- Keeps the front lens of a surveying telescope in its cell.
- Datum: the plane where the part touches the lens, on a circle 38.6 mm across. The lens's front is convex there, radius 127 mm.
- Cell: thread M43 × 0.75 from the datum to the cell's front edge, 7.5 mm further out.
- Light: 38 mm must stay clear, and the part must not reflect into the telescope.
- A rubber ring round the lens, behind the datum, seals by radial squeeze. It needs no pressure from this part, but must not creep out.
- Load: the lenses behind it weigh about 60 g; with a 50 g knock in the case that is 30 N.
- Faces rain and sun, -20 to +50 °C.
- Must come out again if a lens is replaced; 3,000 a year.

A threaded ring holds the lens evenly all round and can be taken out again. It is turned from 6061 aluminium and anodised dark, against glare and rain.

The thread takes the full 43 mm outside and the bore is the 38 mm that the light needs, so the wall is 2.5 mm. With a 0.3 mm chamfer in the bore, the ring meets the convex glass on a clean circle of 38.6 mm, outside the clear aperture.

It is 4.5 mm long, about six turns of thread. A ring this thin would start crooked with much less, and 30 N is nothing to it. Its front then lies 3 mm inside the cell, out of the way of knocks.

A slot 1.2 mm wide and 0.8 mm deep runs across the front face. A flat key spans the lens and turns the ring by both sides at once.

The part in CadQuery (millimetres):

```python
"""Objective ring. z runs outward to the target from the crossing of the telescope's axes; the datum, where the ring touches the lens, is at z = 64.5."""

import math
import cadquery as cq


def sag(radius, d):
    """How far a lens's face bulges over the diameter d; a hollow face has a negative radius."""
    return radius - math.copysign(math.sqrt(radius ** 2 - d * d / 4), radius)


SLOT_W = 1.2
OBJECTIVE_CLEAR = 38
OBJECTIVE_DOUBLET = (55, 241, 66, 127)
RIM_D = OBJECTIVE_CLEAR + 0.6  # where the ring touches the lens
OBJECTIVE_FRONT = OBJECTIVE_DOUBLET[2] - sag(OBJECTIVE_DOUBLET[3], RIM_D)
RING_D = 43  # carries a male thread of pitch 0.75 over its whole length
RING_END = 69
EDGE = 0.3
OBJECTIVE_SLOT = 0.8

ring = (
    cq.Workplane("XY", origin=(0, 0, OBJECTIVE_FRONT))
    .circle(RING_D / 2)
    .circle(OBJECTIVE_CLEAR / 2)
    .extrude(RING_END - OBJECTIVE_FRONT)
    .edges("%CIRCLE")
    .chamfer(EDGE)
)

slot = (
    cq.Workplane("XY", origin=(0, 0, RING_END - OBJECTIVE_SLOT))
    .rect(SLOT_W, 50)
    .extrude(OBJECTIVE_SLOT + 1)
)

result = ring.cut(slot)
```
